Design the hub that carries two folding blades on a drone's motor. The motor's top face is the datum: it has an 8 mm pilot 4 mm high and four M3 threads on a 23 mm circle. Each blade's root is 9 mm thick, centred 16.5 mm up, with an 8 mm bore and a 16 mm radius round its pivot, 28 mm from the shaft. It must swing 90° either way. Below the root lies a 1.6 mm washer; above it a disc spring, 0.6 mm high when fitted, bears against a 3 mm cover plate. At 3900 rpm each blade pulls outward with 2 kN, and the pair takes 4.1 N m. It works in rain. Yearly need: 1200.

Each pivot must hold 2 kN without rocking, so the hub and the cover plate are to support it at both ends. I mill hub and pivots in one from 7075-T6. The posts are 7.9 mm across with an M4 thread for the cover screw. Held at both ends, over the 11.2 mm between supports they see about 75 MPa in bending. A post that ends flush under the plate isn't held firmly at its top: a 4.5 mm hole leaves the M4 screw 0.25 mm of play to each side. The plate must take 2 kN × 6.1 / 11.2 = 1.1 kN there, but the screw's clamping force of about 3.5 kN gives only some 0.5 kN of friction at 0.15, so such a post can slip and lean. Each post therefore has a spigot 6 mm across and 2.5 mm high on its top, whose 1 mm wall round the thread takes the 1.1 kN at about 70 MPa in shear. I ask the plate's designer for two close-fitting 6 mm holes, 56 mm apart, in place of the 4.5 mm ones. The spigots end 0.5 mm below the plate's upper face. An M4 screw's full thread may stop 1.4 mm short of its head and would then jam in the spigot before the head clamps the plate. A washer 12 mm across and 1 mm thick therefore goes under each 7.6 mm head: it leaves 1.5 mm above the spigot and clamps the plate round the 6 mm hole.

The heights follow the stack. The bed is at 10.4 mm; washer, root and spring bring the plate's seat to 21.6 mm, which sets the spring's squeeze when the plate is screwed down.

A solid bar 23.4 mm wide stands between the blades and carries the plate. Its flats are 11.7 mm from the shaft and the blade roots come to 12 mm, so they swing past with 0.3 mm to spare. A 34 mm round foot sits on the motor, centred by the 8 mm bore, and four 3.4 mm holes pass the screws through hub and plate.

The part in OpenSCAD (millimetres):

```openscad
// Propeller hub.

$fn = 96;

lead_in = 0.5;
hub_d = 34;
hub_foot = 7;
hub_bed = 10.4;
hub_h = 21.6;
hub_bar = 23.4;
hub_end = 9.5;
hub_circle = 23;
hub_pilot = 8;
post_x = 28;
post_d = 7.9;
post_hole = 4;
spigot_d = 6;
spigot_h = 2.5;  // fits closely in the cover plate and holds the post's top
clear_3 = 3.4;
eps = 0.01;

posts = [[-post_x, 0], [post_x, 0]];

module circle_of(d, count = 4, first = 45) {
    for (k = [0 : count - 1])
        rotate(first + 360 * k / count)
            translate([d / 2, 0])
                children();
}

// 90 degree countersinks and lead-ins.
module sunk(d, mouth) {
    depth = (mouth - d) / 2;
    translate([0, 0, -eps])
        cylinder(h = depth + eps, r1 = mouth / 2 + eps, r2 = d / 2);
}

module hub_plan() {
    hull() {
        circle(d = hub_d);
        for (p = posts)
            translate(p)
                circle(r = hub_end);
    }
}

module hub() {
    difference() {
        union() {
            translate([0, 0, hub_foot])
                linear_extrude(hub_bed - hub_foot)
                    hub_plan();
            translate([0, 0, hub_bed])
                linear_extrude(hub_h - hub_bed)
                    intersection() {
                        circle(d = hub_d);
                        square([hub_bar, hub_d + 1], center = true);
                    }
            cylinder(d = hub_d, h = hub_foot);
            for (p = posts)
                translate(p) {
                    translate([0, 0, hub_bed])
                        cylinder(d = post_d, h = hub_h - hub_bed);
                    translate([0, 0, hub_h])
                        cylinder(d = spigot_d, h = spigot_h);
                }
        }

        translate([0, 0, -eps])
            cylinder(d = hub_pilot, h = hub_h + 2 * eps);
        sunk(hub_pilot, hub_pilot + 2 * lead_in);
        circle_of(hub_circle)
            translate([0, 0, -eps])
                cylinder(d = clear_3, h = hub_h + 2 * eps);
        for (p = posts)
            translate([p.x, p.y, hub_foot - eps])
                cylinder(d = post_hole, h = hub_h + spigot_h - hub_foot + 2 * eps);
    }
}

hub();
```
